- Joins one end of a square tube to the two side plates of a robot's spine, and keeps the plates apart.
- Datum: the tube's end face, on its axis.
- The tube is 40 x 40 mm outside with a 3 mm wall.
- The plates are 8 mm thick and parallel to two of its sides. Their inner faces are 50 mm apart, centred on the tube.
- Beyond the tube's end there are 40 mm of plate to fasten to. Screw heads must be flush outside.
- Load: up to 76 N m of twist about the tube's axis, in both directions. It reaches the plates as two opposite forces, square to the tube and along the plates, at a pivot 90 mm beyond the tube's end. The pivot can't hold the plates against turning in their own planes.
- The tube won't be taken apart again; the plates will.
- Indoors, dry; 40 a year.

The permanent joint is bonded and the other screwed. A square tenon, 33.7 mm across and 20 long, enters the tube's 34 mm inside and leaves 0.15 mm of epoxy on each side. Its flats share the twist at roughly 76,000 / (4 x 29.7 x 20 x 16.85) = 1.9 MPa, and the square form still locks if the bond cracks.

The head is 50 x 40 x 40 mm and fills the space between the plates. Each side takes four countersunk M6 screws, spaced 22 x 26 mm. The twist loads each plate with 76 / 0.05 = 1.5 kN, or 0.4 kN a screw. This force acts at the pivot, 70 mm from the middle of the four screws, so they also take 1.52 x 70 = 106 N m. At a radius of 17 mm that is 106 / (4 x 0.017) = 1.6 kN each, and the worst screw takes 1.9 kN in all. Friction doesn't hold that: 9 kN of preload at 0.15 gives 1.4 kN. An M6 screw of class 8.8 shears only above 9 kN, but the plates shift whenever the full twist reverses, which bends the screws to and fro and wears their countersinks. So the plug as drawn misses the load. It needs two hardened 6 x 16 mm dowels a side, one midway between the screws of each row, 26 mm apart. Their holes are reamed through the plate and 8 mm into the plug, with the two clamped together. The dowel nearer the pivot takes 106 / 0.026 + 1520 / 2 = 4.8 kN, which presses on the aluminium with 4,840 / (6 x 8) = 101 MPa; 6061-T6 yields at 240 MPa. The dowels go in from outside once the plates are on, and have a thread to pull them out by. Medium threadlocker keeps the screws from working loose, and still lets the plates come off.

I mill it from 6061 bar, which gives square faces and full threads. A 20 mm bore right through saves about 50 g and stays clear of the screw holes.

The part in build123d (millimetres):

```python
"""Spine plug. Its head spaces the spine's plates; its square tenon takes the tube's torque."""

import math
from typing import NamedTuple
from build123d import *

X = Vector(1, 0, 0)
Z = Vector(0, 0, 1)
BOTH = LEFT, RIGHT = 1, -1
PITCH = {2: 0.4, 2.5: 0.45, 3: 0.5, 4: 0.7, 5: 0.8, 6: 1, 8: 1.25}
CLEARANCE = {2: 2.4, 2.2: 2.6, 2.5: 2.9, 3: 3.4, 4: 4.5, 5: 5.5, 6: 6.6, 8: 9}
HEAD_D = {2: 3.8, 2.2: 4.2, 2.5: 4.5, 3: 5.5, 4: 7, 5: 8.5, 6: 10, 8: 13}
CAP, BUTTON, SUNK, HEX, TAPPING = "ISO4762", "ISO7380", "ISO10642", "ISO4017", "TAPPING"
SCREW_NAME = {CAP: "Cap screw", BUTTON: "Button screw", SUNK: "Sunk screw", HEX: "Hex bolt", TAPPING: "Tapping screw"}
INSERT_D = 4
INSERT_L = 4
SPINE_X = 25
SPINE_T = 8
SPINE_TUBE = 40
SPINE_TUBE_WALL = 3
SPINE_PLUG_H, SPINE_TENON, SPINE_PLUG_BORE, SPINE_PLUG_HOLES, EPOXY = 40, 20, 20, (11, 13), 0.3  # a plug is bonded into each of its ends
UPRIGHT = (Align.CENTER, Align.CENTER, Align.MIN)
CUT = Mode.SUBTRACT


def aim(point, way, x=None):
    """The place at a point whose z lies along way."""
    return Plane(point, x_dir=x, z_dir=way).location


def panel(u0, u1, v0, v1, radius=0, plane=Plane.XY):
    """A rectangle between limits, with round corners."""
    with BuildSketch(plane) as sketch:
        with Locations(((u0 + u1) / 2, (v0 + v1) / 2)):
            RectangleRounded(abs(u1 - u0), abs(v1 - v0), radius) if radius else Rectangle(abs(u1 - u0), abs(v1 - v0))
    return sketch.sketch


def pegs(spots, way, d, length, start=0, mode=Mode.ADD):
    """Cylinders that run along way, from start beyond each spot."""
    with Locations(*[aim(Vector(spot) + way * start, way) for spot in spots]):
        Cylinder(d / 2, length, align=UPRIGHT, mode=mode)


def drill(spots, way, d, depth, start=0):
    pegs(spots, way, d, depth, start, CUT)


def block(x0, x1, y0, y1, z0, z1, mode=Mode.ADD):
    with Locations(((x0 + x1) / 2, (y0 + y1) / 2, (z0 + z1) / 2)):
        Box(abs(x1 - x0), abs(y1 - y0), abs(z1 - z0), mode=mode)


class Screws(NamedTuple):
    """A set of like screws. Their heads bear at spots and look along way; grip is what they clamp."""
    kind: str
    d: float
    length: float
    grip: float
    way: Vector
    spots: list

    @property
    def piece(self):
        return f"{SCREW_NAME[self.kind]} {'' if self.kind == TAPPING else 'M'}{self.d:g}x{self.length:g}"

    @property
    def mouths(self):
        return [Vector(spot) - self.way * self.grip for spot in self.spots]

    @property
    def thread(self):
        return math.ceil(self.length - self.grip + 1.5 * PITCH[self.d])

    def moved(self, place):
        return self._replace(way=(place * Pos(self.way)).position - place.position, spots=[(place * Pos(spot)).position for spot in self.spots])

    def clear(self, sink=0):
        """Cuts the clearance holes, and wells of that depth for the heads."""
        drill(self.spots, -self.way, CLEARANCE[self.d], self.grip)
        if self.kind == SUNK:
            with Locations(*[aim(spot, -self.way) for spot in self.spots]):
                Cone(1.12 * self.d, self.d / 2, 0.62 * self.d, align=UPRIGHT, mode=CUT)
        if sink:
            drill(self.spots, self.way, HEAD_D[self.d] + 1, sink)

    def tap(self, through=0):
        """Cuts the tapped holes: through a wall of that thickness, or blind with the tap drill running on."""
        drill(self.mouths, -self.way, self.d, through or self.thread)
        if not through:
            drill(self.mouths, -self.way, self.d - PITCH[self.d], self.thread + 2 * PITCH[self.d])

    def seat_inserts(self):
        drill(self.mouths, -self.way, INSERT_D, max(INSERT_L, self.length - self.grip) + 1.5)

    def threads(self, depth=0):
        """The tapped holes, as a bought part lists them."""
        return [thread(False, self.d, PITCH[self.d], mouth, mouth - self.way * (depth or self.thread)) for mouth in self.mouths]


def thread(male, d, pitch, start, end):
    return {"male": male, "d": d, "pitch": pitch, "from": list(start), "to": list(end)}


def spine_screws(s):
    across, along = SPINE_PLUG_HOLES
    return Screws(SUNK, 6, 20, SPINE_T, X * s, [(s * (SPINE_X + SPINE_T), j * across, k * along - SPINE_PLUG_H / 2) for j in BOTH for k in BOTH])


tenon = (SPINE_TUBE - EPOXY) / 2 - SPINE_TUBE_WALL
with BuildPart() as plug:
    block(-SPINE_X, SPINE_X, -SPINE_TUBE / 2, SPINE_TUBE / 2, -SPINE_PLUG_H, 0)
    extrude(panel(-tenon, tenon, -tenon, tenon, 2), SPINE_TENON)
    drill([(0, 0, SPINE_TENON)], -Z, SPINE_PLUG_BORE, SPINE_TENON + SPINE_PLUG_H)
    for s in BOTH:
        spine_screws(s).tap()

result = plug.part
```
